- Drives or carries a rubber track at the front of a pool cleaner. The same wheel serves both sides.
- Datum: wheel axis; distances count outward from the chassis wall.
- Bushing: 27.2 mm across, tapering 0.6° a side outward. The hub has 2.6 to 30.2 mm to itself.
- Pinion: 12 teeth, module 2, axis 42 mm away, from 4 to 22 mm. Brush gear: 15 teeth, axis 39 mm away, from 4 to 18 mm. Both are 20°, shifted 0.3, and run inside the wheel.
- Track: inner face at 65.5 mm radius, pitch 10.3 mm at 67.2 mm radius. Cogs 3.7 mm high and 4.7 mm wide lie from 9.1 to 36.6 mm; a row of guide teeth ends at 5.7 mm.
- A side panel begins at 37.2 mm; the rim may lean 2.8 mm.
- Behind the rim, a raised edge on the chassis wall, 57.4 to 60 mm in radius, stands 1.2 mm out.
- Torque 4 N m, peak 8 N m. Track pull 30 N a run at rest.
- Pool water and sand, no grease.
- 80,000 a year.

One piece has to be sprocket, ring gear and bearing. Acetal suits all three in water, and at 80,000 a year injection moulding forms every tooth in one shot.

- 54 inner teeth match both gear distances: 2 x (54 - 12)/2 = 42 mm and 2 x (54 - 15)/2 = 39 mm. At peak they carry 8/0.054 = 148 N.
- 41 outer ribs match the track: 41 x 10.3 mm is the circumference at 67.2 mm radius. They stand 5.5 mm above the rim, so the 3.7 mm cogs clear it.
- A 2.4 mm flange runs between guide teeth and cogs with 0.5 mm play each side, and keeps the track from wandering.
- The web lies outside the gears and is 2.6 mm thick, with six ribs and six 18 mm holes.
- The hub leaves 0.4 mm end play. The rim ends at 34 mm, 3.2 mm short of the panel, so its outer edge can lean.
- Where one side of the rim leans out, the opposite side leans in. The rim and its inner teeth therefore start at 4.4 mm, 3.2 mm from the chassis's raised edge; level with the hub, at 2.8 mm, they would have only 1.6 mm. The pinion keeps 17.6 of its 18 mm in mesh.
- The pinion lies on the side that leans in, and the web's ribs come in there by up to 2.8 x 44/60 = 2.1 mm. They start at 24.5 mm, 2.5 mm beyond its end; 1.5 mm would let them touch it.
- The track's cogs move out with the wheel, and at 36.6 mm they end only 0.6 mm short of the panel. The track's designer is asked to end them at 33.5 mm, 3.7 mm short of it; without that the wheel can't lean the full 2.8 mm. The ribs end at 34 mm, so the drive loses only 0.5 mm of the cogs' length.

CAD program (build123d, mm):

```python
"""Front wheel. Ribs outside for the track, teeth inside for the pinion and the brush gear.

z is the wheel's axis and counts outward from the middle of the robot; the chassis wall is at z = 167."""

import math
from build123d import *

DRAFT = 0.6  # degrees along a pull; the gear teeth have 0.55, the web's holes and the flange's edge none
FRONT_R = 64
TENSION = 1.5  # the wheels' ribs stand so far into the band, which stretches it 1%: 30 N in each run
FRONT_RIBS = 41
WHEEL_IN, WHEEL_WEB, WHEEL_HUB, WHEEL_OUT = 169.8, 194.4, 197, 201  # a wheel has room behind the side panel to lean under the track's pull
RIM_IN = 171.4  # further out than the hub, to clear the chassis's raised edge where the rim leans in
FLANGE_IN = 173.2
FLANGE_OUT = 175.6
BUSH_D = 27.2
MODULE, SHIFT = 2, 0.3
RING_TEETH = 54
PINION_OUT = 189
Z = Vector(0, 0, 1)
PLANES = {"x": (Plane.YZ, 1), "y": (Plane.XZ, -1), "z": (Plane.XY, 1)}


def lean(height, angle=DRAFT):
    return height * math.tan(math.radians(angle))


def polar(radius, angle, centre=(0, 0)):
    return centre[0] + radius * math.cos(math.radians(angle)), centre[1] + radius * math.sin(math.radians(angle))


def rect(u0, u1, v0, v1, r=0):
    return [(u0, v0, r), (u1, v0, r), (u1, v1, r), (u0, v1, r)]


def sketch(points, inset=0, plane=Plane.XY):
    """A face through corners (u, v) or (u, v, radius), drawn in by inset all round."""
    if sum(a[0] * b[1] - a[1] * b[0] for a, b in zip(points, points[1:] + points[:1])) < 0:
        points = points[::-1]
    corners, bends = [Vector(p[0], p[1]) for p in points], []
    for k, corner in enumerate(corners):
        come, go = (corner - corners[k - 1]).normalized(), (corners[(k + 1) % len(corners)] - corner).normalized()
        turn = math.atan2(come.cross(go).Z, come.dot(go))
        corner += Z.cross(come + go) * (inset / (1 + come.dot(go)))
        radius = max(points[k][2] - inset * math.copysign(1, turn), 0.5) if points[k][2:] and points[k][2] else 0
        reach = radius * math.tan(abs(turn) / 2)
        bends.append((corner - come * reach, corner + (go - come).normalized() * radius * (1 / math.cos(turn / 2) - 1) if radius else None, corner + go * reach))
    edges = []
    for bend, following in zip(bends, bends[1:] + bends[:1]):
        if bend[1] is not None:
            edges.append(Edge.make_three_point_arc(*bend))
        if (following[0] - bend[2]).length > 1e-5:
            edges.append(Edge.make_line(bend[2], following[0]))
    return Face(Wire(edges)).moved(plane.location)


def section(points):
    """A half section (radius, z) to revolve about z."""
    return sketch(points, plane=Plane.XZ)


def along(axis, solid, start, end):
    plane, way = PLANES[axis]
    return (solid if (end - start) * way > 0 else solid.mirror(Plane.XY)).moved(plane.offset(start * way).location)


def prism(axis, points, start, end, draft=DRAFT, inset=0):
    """An outline drawn at start, which narrows by the draft toward end. Outlines are (y, z) along x, (x, z) along y, (x, y) along z."""
    face, run = sketch(points, inset), Z * abs(end - start)
    return along(axis, Solid.extrude_taper(face, run, draft) if draft else Solid.extrude(face, run), start, end)


def spun(axis, centre, profile, start=0, way=1):
    """A half section (radius, distance from start), revolved about a line through centre."""
    return along(axis, Solid.revolve(section(profile), 360, Axis.Z).moved(Pos(*centre)), start, start + way)


def peg(axis, centre, start, end, d, draft=DRAFT):
    """A round of d at start, which narrows toward end."""
    length = abs(end - start)
    return spun(axis, centre, [(0, 0), (d / 2, 0), (d / 2 - lean(length, draft), length), (0, length)], start, end - start)


def around(solid, count, first=0):
    return [solid.rotate(Axis.Z, first + k * 360 / count) for k in range(count)]


def teeth(count, z, relief=0.0, tip=None, root=None):
    """Involute outline at z, a tooth along x; relief moves every face in by that much."""
    pitch = MODULE * count / 2
    base = pitch * math.cos(math.radians(20))
    tip, root = (tip or pitch + MODULE * (1 + SHIFT)) - relief, (root or pitch - MODULE * (1.25 - SHIFT)) - relief
    involute = lambda a: math.tan(a) - a
    thick = MODULE * (math.pi / 2 + 2 * SHIFT * math.tan(math.radians(20))) - 2.2 * relief
    half = lambda r: math.degrees(thick / (2 * pitch) + involute(math.radians(20)) - involute(math.acos(base / max(r, base))))
    low = base + 0.05 if root < base else root
    spot = lambda r, side, k: (*polar(r, k * 360 / count + side * half(r)), z)
    edges = []
    for k in range(count):
        rising, falling = ([spot(r, side, k) for r in (low, (low + tip) / 2, tip)] for side in (-1, 1))
        edges += [Edge.make_three_point_arc(*rising), Edge.make_line(rising[2], falling[2]), Edge.make_three_point_arc(*falling[::-1])]
        stops = [falling[0], *([spot(root, 1, k), spot(root, -1, k + 1)] if root < base else []), spot(low, -1, k + 1)]
        edges += [Edge.make_line(a, b) for a, b in zip(stops, stops[1:])]
    return Wire(edges)


def spur(count, start, end, relief=0.03, **sizes):
    return Solid.make_loft([teeth(count, start, relief, **sizes), teeth(count, end, relief + lean(end - start, 0.55), **sizes)], ruled=True)


def track_ribs(count, root, tip):
    return around(prism("z", rect(root - 1, tip + TENSION, -1.5, 1.5), FLANGE_IN, WHEEL_OUT), count, 180 / count + 180)


pitch = MODULE * RING_TEETH / 2
rim, bore, run, flange = pitch + 6, BUSH_D / 2 + 0.1, WHEEL_HUB - WHEEL_IN, FRONT_R + TENSION - 0.3
with BuildPart() as wheel:
    revolve(section([(0, RIM_IN), (rim - 0.1, RIM_IN), (rim, FLANGE_IN), (flange, FLANGE_IN), (flange, FLANGE_OUT), (rim, FLANGE_OUT),
                     (rim - lean(run), WHEEL_OUT), (rim - 2.6, WHEEL_OUT), (rim - 2.8, WHEEL_HUB), (0, WHEEL_HUB)]), Axis.Z)
    add(spur(RING_TEETH, WHEEL_IN - 1, WHEEL_WEB, -0.03 - lean(PINION_OUT - WHEEL_IN, 0.55), tip=pitch + MODULE * (1.25 + SHIFT), root=pitch - 1.1), mode=Mode.SUBTRACT)
    add([peg("z", (0, 0), WHEEL_IN, WHEEL_WEB + 1, 2 * bore + 4.8, -DRAFT), *track_ribs(FRONT_RIBS, rim, FRONT_R),
         *around(prism("z", rect(bore + 1.5, pitch - 3, -0.9, 0.9), WHEEL_WEB + 1, PINION_OUT + 2.5, 2), 6)])  # these ribs lean in toward the pinion
    add([peg("z", (0, 0), WHEEL_IN - 1, WHEEL_HUB + 1, 2 * bore + 0.02), *around(peg("z", (36, 0), WHEEL_WEB - 1, WHEEL_HUB + 1, 18, 0), 6, 30)], mode=Mode.SUBTRACT)

result = wheel.part
```
